Three rotary controls on a welding machine's box set speed, delay and overlap. They need scales that can still be read after years of gloves and spatter.

Measured from the middle control, as the user sees it:
- The controls sit in a row at 28 mm pitch and turn through 300 degrees, with the dead zone at the bottom.
- Their M7 bushes stand 5.5 mm out of the box's side, and each takes a 2 mm nut.
- The knobs are 20 mm in diameter, with a pointer line on top, 21.5 mm out of the box's side.
- A toggle switch's nut begins 51 mm to the left.
- The box's side is painted, and flat up to 27 mm above the controls.

Three hundred are needed each year, and a setting should be repeatable to about a tenth of the range.

Printed marks would wear or burn, so the scales are engraved 0.3 mm deep in aluminium sheet. The laser that marks them also cuts the outline, and anodising follows. The sheet is 1 mm of 5052-H32, which leaves the bushes 2.5 mm of thread beyond the nuts.

Each scale has eleven marks over 300 degrees, so one step is a tenth of the range. They are 2.5 mm long and 0.3 mm wide, and run from 10.75 to 13.25 mm radius. Seen square on, the 20 mm knob therefore hides none of them, and neighbouring scales stay 1.5 mm apart. The knob's top stands 20.5 mm above the plate, though, and from more than 9 degrees off square it covers whole marks on its far side, so a setting must be read square on.

The plate is 86 × 35 mm with 3 mm corners. It reaches 43 mm to the left, 8 mm short of the switch's nut. Its three 7.3 mm holes fit over the bushes, and the controls' own nuts clamp it, so it needs no screws or adhesive and cannot turn.

The three scales are alike, and a plate 30 mm high would end 1.75 mm above their marks, with no room to say which control is speed, which delay and which overlap. This one therefore reaches 5 mm higher, to 20 mm above the controls, where the box's side is still flat, and carries the three names in engraved 3 mm capitals above the scales. From the user's left they read SPEED, DELAY and OVERLAP, and the designer of the box's wiring is asked to connect the controls in that order.

CAD program (CadQuery, mm):

```python
"""Dial plate, drawn half a turn round from the user's view: +x points to the user's left and +y down, so the gap in the marks is at the bottom."""

import cadquery as cq

TAG_T = 1
DIALS_AT = (-32, 88)
DIAL_PITCH = 28
DIAL_HOLE = 7.3
DIALS = [(DIALS_AT[0] + k * DIAL_PITCH, DIALS_AT[1]) for k in (-1, 0, 1)]
DIAL_SWEEP, TICK_COUNT, TICK_R, TICK_L, TICK_W = 300, 11, 12, 2.5, 0.3
TICK_ANGLES = [DIAL_SWEEP * (k / (TICK_COUNT - 1) - 0.5) - 90 for k in range(TICK_COUNT)]
DIAL_NAMES = ("SPEED", "DELAY", "OVERLAP")  # from the user's left
NAME_SIZE, NAME_Y, NAME_ROOM = 4.2, -16.6, 5  # a font size of 4.2 gives capitals 3 high

plate = (
    cq.Workplane("XY", origin=(0, -NAME_ROOM / 2, 0))  # the names' room lies above the scales
    .rect(len(DIALS) * DIAL_PITCH + 2, DIAL_PITCH + 2 + NAME_ROOM)
    .extrude(TAG_T)
    .edges("|Z")
    .fillet(3)
    .faces(">Z")
    .workplane(origin=(0, 0, TAG_T))
    .rarray(DIAL_PITCH, 1, len(DIALS), 1)
    .hole(DIAL_HOLE)
)

for k, name in zip((1, 0, -1), DIAL_NAMES):
    ticks = (
        cq.Workplane("XY", origin=(k * DIAL_PITCH, 0, TAG_T))
        .polarArray(TICK_R, TICK_ANGLES[0], DIAL_SWEEP, TICK_COUNT)
        .rect(TICK_L, TICK_W)
        .extrude(-TICK_W)
    )
    text = cq.Compound.makeText(name, NAME_SIZE, TICK_W)
    text = (
        text.translate(text.BoundingBox().center * -1)
        .rotate(cq.Vector(0, 0, 0), cq.Vector(0, 0, 1), 180)  # upright to the user
        .translate(cq.Vector(k * DIAL_PITCH, NAME_Y, TAG_T - TICK_W / 2))
    )
    plate = plate.cut(ticks).cut(cq.Workplane(obj=text))

result = plate
```
